- Twelve of these pieces close into the protective ball of a small indoor drone, 200 mm at its widest.
- Datum: the piece's axis, which points to the ball's centre, and the plane of its ring's centre lines, 90.6 mm from that centre.
- Five ends meet neighbouring pieces. Each end's middle lies 50.4 mm from the axis and 9.1 mm inward of the plane, on a line sloping 31.7° inward.
- A 2.5 x 10 mm carbon dowel crosses each seam, half in each piece. It is pushed over from inside one piece once both are in place.
- A wrap of clear tape, 15 mm wide and 0.25 mm thick, is then wound tight round each seam as a safeguard, half on each piece.
- A clip with a 5.9 mm round bore, 9 mm wide, grips a straight side 28.9 mm from the axis, at its middle or 10 mm off it.
- A battery, 22 x 29 mm end-on, passes through the middle.
- Propeller tips reach 87.8 mm from the ball's centre.
- Worst load: a 227 g drone falling 3 m onto one piece, 6.7 J.
- 60,000 a year: 55,000 red, 5,000 white. Moulds may have one slide at most.

The piece must take 6.7 J without shattering and weigh little, so it is moulded in polypropylene.

A pentagon ring with 42 mm sides puts a straight strut where the clip grips and leaves a 52 mm opening for the battery. Five legs run from its corners to the seams.

Struts are 5.5 x 5.1 mm channels with 1.25 mm walls, open toward the ball's centre. The hollow saves weight and, with 2° of draft, leaves the mould without a slide. Ribs 0.8 mm thick tie the channel's walls together: four across each side and three in a Y at each corner. The outer edges are rounded to R2.5 for collisions.

Each leg has a solid end about 5 mm long, which holds half the dowel. Behind it the hollow runs about 12 mm along the leg, so the 10 mm dowel can be laid in and pushed across. The 2.4 mm dowel holes lie 58.3° off the direction in which the mould opens and would need five slides. They are drilled in a jig instead.

CAD program (CadQuery, mm):

```python
"""Cage segment."""

import math
import cadquery as cq


def sin(degrees):
    return math.sin(math.radians(degrees))


def cos(degrees):
    return math.cos(math.radians(degrees))


def tan(degrees):
    return math.tan(math.radians(degrees))


EDGE, LINK = 42, 34.5  # a pentagon's edge; the jointed edge between two pentagons
STRUT_W, CROWN, RIM = 5.5, 2.75, -2.35  # a strut's width; its outer and inner face, from its centre line
CROWN_R, RIM_R, CROTCH_R, KNEE_R = 2.5, 1, 2.5, 8
CAGE_WALL, CHANNEL_DRAFT = 1.25, 2
RIB, RIB_PITCH, RIB_PROUD = 0.8, 10.4, 0.3
LEG_CELL = 10.6  # the hollow under a leg, from the node; it runs on under the wrap, so that the dowel can be laid in it
PIN_LEAD = 0.3
SOCKET_D, SOCKET_L = 2.4, 6.5  # drilled from the leg's end into its hollow, 0.1 tight on the dowel
SEAT_TILT = math.degrees(math.atan(2))  # between the axes of two neighbouring segments
LEG_DROP = SEAT_TILT / 2
NODE_R = EDGE / (2 * sin(36))
APOTHEM = NODE_R * cos(36)
JOINT = cq.Location((0, NODE_R, 0), (1, 0, 0), -LEG_DROP) * cq.Location((0, LINK / 2, 0))  # a leg's end: y along the leg, z outward
PIN = cq.Plane((0, 0, (CROWN + RIM) / 2), (1, 0, 0), (0, -1, 0))  # a dowel in its joint: z runs into the leg


def dome(level):
    """All that lies under a surface at that level above the struts' centre lines: flat over the ring, falling along each leg."""
    knee, far = NODE_R + level * tan(LEG_DROP / 2), 2 * NODE_R
    points = [(-far, -NODE_R), (far, -NODE_R), (far, level - (far - knee) * tan(LEG_DROP)), (knee, level), (-far, level)]
    side = (
        cq.Sketch()
        .polygon([*points, points[0]])
        .vertices(cq.selectors.NearestToPointSelector((knee, level, 0)))
        .fillet(KNEE_R)
        .reset()
    )
    one = cq.Workplane("YZ", origin=(-far, 0, 0)).placeSketch(side).extrude(2 * far)
    under = one
    for k in range(1, 5):
        under = under.intersect(one.rotate((0, 0, 0), (0, 0, 1), 72 * k))
    return under


def on_each_leg(shape):
    return cq.Compound.makeCompound(
        [shape.val().moved(cq.Location((0, 0, 0), (0, 0, 1), 72 * k) * JOINT) for k in range(5)]
    )


def leg_socket():
    """The dowel's hole through a leg's end, with its lead-in."""
    lead = cq.Solid.makeCone(SOCKET_D / 2 + PIN_LEAD, SOCKET_D / 2, PIN_LEAD, PIN.origin, PIN.zDir)
    return cq.Workplane(PIN).circle(SOCKET_D / 2).extrude(SOCKET_L).union(lead)


def segment_body():
    """The pentagon ring with its five square-ended legs, before it is hollowed."""
    reach = (LINK / 2 + 2 * STRUT_W) * cos(LEG_DROP)
    beyond = cq.Workplane("XY").box(2 * STRUT_W, LINK, 2 * STRUT_W, centered=(True, False, True))

    w = STRUT_W / 2
    crotch, inner = (APOTHEM + w) / cos(36) - w * tan(36), (APOTHEM - w) / cos(36)
    leg = [(w, crotch), (w, NODE_R + reach), (-w, NODE_R + reach), (-w, crotch)]
    outline = [
        (x * cos(72 * k) - y * sin(72 * k), x * sin(72 * k) + y * cos(72 * k))
        for k in range(5)
        for x, y in leg
    ]
    opening = [(-inner * sin(72 * k), inner * cos(72 * k)) for k in range(5)]
    near = NODE_R + STRUT_W
    plan = (
        cq.Sketch()
        .polygon([*outline, outline[0]])
        .polygon([*opening, opening[0]], mode="s")
        .vertices(cq.selectors.BoxSelector((-near, -near, -1), (near, near, 1)))
        .fillet(CROTCH_R)
        .reset()
    )
    body = (
        cq.Workplane("XY", origin=(0, 0, -NODE_R / 2))
        .placeSketch(plan)
        .extrude(NODE_R)
        .intersect(dome(CROWN))
        .cut(dome(RIM))
    )
    for way, radius in ((1, CROWN_R), (-1, RIM_R)):
        faces = body.faces().vals()
        walls = [e for f in faces if abs(f.normalAt().z) < 0.01 and f.Center().Length < NODE_R + reach - 1 for e in f.Edges()]
        skin = [e for f in faces if way * f.normalAt().z > 0.5 for e in f.Edges()]
        body = body.newObject([e for e in skin if any(e.isSame(wall) for wall in walls)]).fillet(radius)
    body = body.cut(on_each_leg(beyond))

    # the cross ribs stand a little proud of the rim
    ribs = (
        cq.Workplane("XY", origin=(0, -APOTHEM, RIM))
        .rarray(RIB_PITCH, 1, 4, 1)
        .rect(RIB - 0.1, STRUT_W - 2 * RIM_R - 0.2)
        .extrude(-RIB_PROUD)
    )
    for k in range(5):
        body = body.union(ribs.rotate((0, 0, 0), (0, 0, 1), 72 * k))
    return body


def channel(plane, length, cells, floor):
    """The hollow of one strut, which runs along the plane's normal, cut into cells between its ribs."""
    half = STRUT_W / 2 - CAGE_WALL
    bottom, top = RIM - 1.5, CROWN - CAGE_WALL
    section = (
        cq.Sketch()
        .push([(0, (bottom + top) / 2)])
        .trapezoid(2 * half + 0.1, top - bottom, 90 - CHANNEL_DRAFT)
        .reset()
        .vertices(">Y")
        .fillet(half - 0.2)
        .reset()
    )
    hollow = cq.Workplane(plane).workplane(offset=-length).placeSketch(section).extrude(2 * length)
    between = cq.Workplane("XY", origin=(0, 0, floor))
    for cell in cells:
        between = between.polyline(cell).close()
    return hollow.intersect(between.extrude(CROWN - floor, taper=1))


def segment_hollows():
    """The cells inside the struts: five to an edge and one to a leg; three ribs meet in a Y at each node."""
    w, y, tip = STRUT_W / 2, -APOTHEM, EDGE / 2 - RIB * 0.6
    ribs = [RIB_PITCH * (k - 1.5) for k in range(4)]
    cells = [[(a + RIB / 2, y - w), (b - RIB / 2, y - w), (b - RIB / 2, y + w), (a + RIB / 2, y + w)] for a, b in zip(ribs, ribs[1:])]
    end = [(ribs[-1] + RIB / 2, y - w), (tip - w / tan(63), y - w), (tip, y), (tip - w / tan(54), y + w), (ribs[-1] + RIB / 2, y + w)]
    edge = channel(cq.Plane((0, y, 0), (0, 1, 0), (1, 0, 0)), EDGE / 2, [*cells, end, [(-a, b) for a, b in end[::-1]]], RIM - 2)
    root = NODE_R + RIB * 0.4
    cell = [(0, root), (w, root + w / tan(63)), (w, NODE_R + LEG_CELL), (-w, NODE_R + LEG_CELL), (-w, root + w / tan(63))]
    leg = channel(cq.Plane((0, NODE_R, 0), (-1, 0, 0), (0, cos(LEG_DROP), -sin(LEG_DROP))), LINK / 2, [cell], RIM - LEG_CELL)
    return [hollow.rotate((0, 0, 0), (0, 0, 1), 72 * k) for k in range(5) for hollow in (edge, leg)]


segment = segment_body()
for hollow in segment_hollows():
    segment = segment.cut(hollow)
segment = segment.cut(on_each_leg(leg_socket()))

result = segment
```
